This is the gum rest of a tooth key. It rolls on a model's rubber gum and carries the pivot of the hook. Datum: the face of the shaft's foot (x = 0), and the centre of the drive square (z = 0).

- Drive: a 4.98 mm square, 8 mm long, with 0.5 mm corner radii, tapped M3 in its end. The foot's face is 7 × 7.6 mm.
- Its screw has a 7.2 mm head, 2.6 mm high, and a 5.5 mm shank.
- Pivot: a sliding 2.9 mm pin at z = 10. Its tip stands at x = 9.1 shut and x = 3.1 drawn.
- Hook: an eye 2.8 mm thick and 7 mm across, centred at x = 4.9. It must swing freely, drop in from above and come to rest in line with the pin.
- Load: 5 N m through the square; 860 N from the hook, and 860 N on either flank.
- The flanks must not slide on wet rubber.
- Dark period finish. 200 a year.

One block carries pad and pivot, so their distance can't change. It is milled from 42CrMo4 flat bar, with the 5 mm square broached through, and blackened.

- **Drum:** an oval 9.4 mm wide, 12.1 mm high and 11.5 mm long. Its flanks have a 7 mm radius, so that it rolls. Crossed lines 0.35 mm deep on both lower flanks grip the rubber.
- **Screw seat:** 2 mm deep, at x = 9.5. That is 1.5 mm beyond the square's end, so the screw clamps the drum against the foot.
- **Cheeks:** 5.8 mm round with a 3 mm bore, which leaves a 1.4 mm wall round the pin. The 5 mm countersink in the outer end thins it to 0.4 mm at the mouth, but starts only beyond the pin's tip. Both cheeks are reamed in one pass. They stand on both sides of a 3 mm gap, so the pin is in double shear, and 1.7 mm radii blend them into the drum.
- **Gap floor:** 3.6 mm below the pin's axis. The eye, 3.5 mm in radius, rests on it within 0.1 mm of the pin's height.

CAD program (FreeCAD, mm):

```python
"""Bolster, in the whole key's frame: the foot's face is at x = 118.5, and the drive square's centre at z = 2."""

from math import radians, sqrt, tan
import FreeCAD as App
import Part
from FreeCAD import Vector

VEE = 60  # included angle of all engraved lines
CRANK = 12
SQUARE_HOLE = 5
BOLSTER_X, BOLSTER_L, BOLSTER_Z = 118.5, 11.5, 2
BOLSTER_END = BOLSTER_X + BOLSTER_L
FLANK_R, CROWN_R, BOLSTER_W = 7, 3.7, 9.4  # an oval of four arcs
CROWN_Z = sqrt((FLANK_R - CROWN_R) ** 2 - (FLANK_R - BOLSTER_W / 2) ** 2)
CHEEK_R, NECK_R = 2.9, 1.7  # round neck
GAP_X, GAP_W, GAP_FLOOR = 121.9, 3, 8.4  # on this floor, the hook's eye is in line with the pin
CHEEK_BORE, CUP_D = 3, 5
HATCH_LEAN, HATCH_PITCH, HATCH_ANGLE, HATCH_DEPTH = 18, 1.8, 40, 0.35
RECESS_D = 7.4
RECESS_DEPTH = 2


def vee_cut(start, end, depth):
    """Engraved line whose root runs from start to end."""
    along = end - start
    sideways = Vector(0, 0, 1).cross(along).normalize()
    up = along.cross(sideways).normalize()
    half = depth * tan(radians(VEE / 2))
    left = start + up * depth - sideways * half
    right = start + up * depth + sideways * half
    return Part.Face(Part.makePolygon([start, right, left, start])).extrude(along)


def bolster_outline():
    """Oval drum and round cheek, about the drum's axis."""
    # where flank and crown meet
    reach = FLANK_R / (FLANK_R - CROWN_R)
    flank_y, flank_z = (reach - 1) * (FLANK_R - BOLSTER_W / 2), reach * CROWN_Z
    # the neck, between two circles that touch drum and cheek
    span, lower, upper = CRANK - BOLSTER_Z - CROWN_Z, CROWN_R + NECK_R, CHEEK_R + NECK_R
    rise = (lower**2 - upper**2 + span**2) / (2 * span)
    neck_y = sqrt(lower**2 - rise**2)
    low_y, low_z = neck_y * CROWN_R / lower, CROWN_Z + rise * CROWN_R / lower
    high_y = neck_y * CHEEK_R / upper
    high_z = CRANK - BOLSTER_Z - (span - rise) * CHEEK_R / upper
    waist_y, waist_z = neck_y - NECK_R, CROWN_Z + rise
    # middle of the crown's arc between flank and neck
    middle = Vector(0, flank_y + low_y, flank_z + low_z - 2 * CROWN_Z).normalize() * CROWN_R
    crown_y, crown_z = middle.y, CROWN_Z + middle.z
    # ends and middles of the arcs, in turn
    outline = [
        (flank_y, -flank_z),
        (BOLSTER_W / 2, 0),
        (flank_y, flank_z),
        (crown_y, crown_z),
        (low_y, low_z),
        (waist_y, waist_z),
        (high_y, high_z),
        (0, CRANK - BOLSTER_Z + CHEEK_R),
        (-high_y, high_z),
        (-waist_y, waist_z),
        (-low_y, low_z),
        (-crown_y, crown_z),
        (-flank_y, flank_z),
        (-BOLSTER_W / 2, 0),
        (-flank_y, -flank_z),
        (0, -CROWN_Z - CROWN_R),
        (flank_y, -flank_z),
    ]
    points = [Vector(BOLSTER_X, y, BOLSTER_Z + z) for y, z in outline]
    return Part.Wire([Part.Arc(*points[i : i + 3]).toShape() for i in range(0, len(points) - 2, 2)])


def flank_plane(side):
    """Faces out from one side of the drum, with its origin on the axis of that flank."""
    origin = Vector(BOLSTER_X + BOLSTER_L / 2, side * (BOLSTER_W / 2 - FLANK_R), BOLSTER_Z)
    return App.Placement(origin, App.Rotation(Vector(-side, 0, 0), Vector(0, 0, 1), Vector(0, side, 0)))


def hatch_lines(hand):
    """Straight cuts across the lower flank, in its plane; they run out at both ends."""
    half, root = sqrt(2 * FLANK_R * HATCH_DEPTH), FLANK_R - HATCH_DEPTH
    run, count = hand * half / tan(radians(HATCH_ANGLE)), int(BOLSTER_L / 2 / HATCH_PITCH)
    lean = App.Rotation(Vector(1, 0, 0), HATCH_LEAN)
    return [
        [lean.multVec(Vector(k * HATCH_PITCH + end * run, end * half, root)) for end in (-1, 1)]
        for k in range(-count, count + 1)
    ]


bolster = Part.Face(bolster_outline()).extrude(Vector(BOLSTER_L, 0, 0))
square = Part.makeBox(
    BOLSTER_L, SQUARE_HOLE, SQUARE_HOLE, Vector(BOLSTER_X, -SQUARE_HOLE / 2, BOLSTER_Z - SQUARE_HOLE / 2)
)
recess = Part.makeCylinder(RECESS_D / 2, RECESS_DEPTH, Vector(BOLSTER_END, 0, BOLSTER_Z), Vector(-1, 0, 0))
bore = Part.makeCylinder(CHEEK_BORE / 2, BOLSTER_L, Vector(BOLSTER_END, 0, CRANK), Vector(-1, 0, 0))
cup = Part.makeCone(
    CUP_D / 2, 0, CUP_D / 2 / tan(radians(VEE / 2)), Vector(BOLSTER_END, 0, CRANK), Vector(-1, 0, 0)
)
gap = Part.makeBox(GAP_W, BOLSTER_W, CRANK, Vector(GAP_X, -BOLSTER_W / 2, GAP_FLOOR))
for tool in (square, recess, bore, cup, gap):
    bolster = bolster.cut(tool)
for hand in (1, -1):
    cuts = [vee_cut(a, b, 2 * HATCH_DEPTH) for a, b in hatch_lines(hand)]
    hatch = [cut.transformed(flank_plane(side).toMatrix()) for side in (1, -1) for cut in cuts]
    bolster = bolster.cut(hatch)

result = bolster
Part.show(result)
```
